The lid closes a drone's battery case and also hangs the 56 g pack from the craft. Datum: the case's top rim, at the middle of its front edge, y rearward, mm.

- Case: 31.8 wide and 72 long outside, with 0.8 walls. The lid is bonded on.
- Rails on the craft: two ledges with 32.2 to 32.4 between them, in a channel 35 wide. Height above the ledges is 1.75. The pack goes in front first, by hand.
- A latch 15 wide hooks behind the lid's rear edge and holds 6 N.
- The power socket, 9.9 wide, sits in a seat that is open at the top, at the case's front. Its upper side is 2.9 below the rim, and it must not lift out.
- The cells end 2.2 below the rim. A 4 thick foam pad on them should be squeezed by about a third, leaving room to swell.
- 300 a year.

I print the lid in sintered PA12, since it combines a cover, two runners and a stop for the socket in small numbers.

It is 34.4 mm wide, so a 1.3 mm flange stands out on each side of the case and about 1 mm of it rests on each ledge. The flanges are 1.2 mm thick in the 1.75 mm channel. At the front, their corners are cut back over 5 mm and bevelled by 0.5 mm underneath, so the pack finds the rails by feel.

A rim 1 mm deep fits inside the case walls with 0.25 mm all round for adhesive, and sets the lid square. Within the rim the plate is thinned to 0.8 mm from below. The foam then has 2.6 mm of height, which squeezes it by 35 %.

A tongue at the front, 9.9 mm wide and 2.7 mm deep, closes the socket's seat with 0.2 mm to spare. The rear edge is left straight and full for the latch.

The model, in CadQuery:

```python
"""Battery lid. Its flanges run in the craft's rails; their front corners are cut back and bevelled underneath as a lead-in."""

import cadquery as cq

WALL = 1
THIN_WALL = 0.8
PACK_W = 31.8
PACK_L = 72
PACK_H = 21
LID_W = 34.4
LID_T = 1.2
BOND_PLAY = 0.5
XT30_W = 9.9
XT30_H = 5.2
XT30_Z = 15.5
XT30_FLOAT = 0.2
SEAT_TOP = XT30_Z + XT30_H / 2 + XT30_FLOAT


def both_sides(rows):
    """The whole outline, from its +X half."""
    return rows + [(-x, y) for x, y in reversed(rows)]


lid = (
    cq.Workplane("XY")
    .polyline(both_sides([(PACK_W / 2, 0), (LID_W / 2, 5), (LID_W / 2, PACK_L)]))
    .close()
    .extrude(LID_T)
    .edges("|Z and (>X or <X)")
    .fillet(2)
    .edges("|Z and <Y")
    .fillet(1.5)
)

for x in (PACK_W / 2, -PACK_W / 2 - LID_T - 1):
    bevel = (
        cq.Workplane("YZ", origin=(x, 0, 0))
        .polyline([(0, 0), (6, 0), (0, 0.5)])
        .close()
        .extrude(LID_T + 1)
    )
    lid = lid.cut(bevel)

rim = (
    cq.Workplane("XY", origin=(0, PACK_L / 2, -WALL))
    .box(
        PACK_W - 2 * THIN_WALL - BOND_PLAY,
        PACK_L - 2 * THIN_WALL - BOND_PLAY,
        WALL,
        centered=(True, True, False),
    )
    .edges("|Z")
    .fillet(1.2)
)

pocket = (
    cq.Workplane("XY", origin=(0, PACK_L / 2, LID_T - THIN_WALL - PACK_H))
    .box(
        PACK_W - 4 * THIN_WALL - BOND_PLAY,
        PACK_L - 4 * THIN_WALL - BOND_PLAY,
        PACK_H,
        centered=(True, True, False),
    )
    .edges("|Z")
    .fillet(0.5)
)

# Tongue that shuts the power socket in its seat
tongue = cq.Workplane("XY", origin=(0, 0, SEAT_TOP - PACK_H)).box(
    XT30_W, 1.8, PACK_H - SEAT_TOP, centered=(True, False, False)
)

result = lid.union(rim).cut(pocket).union(tongue)
```
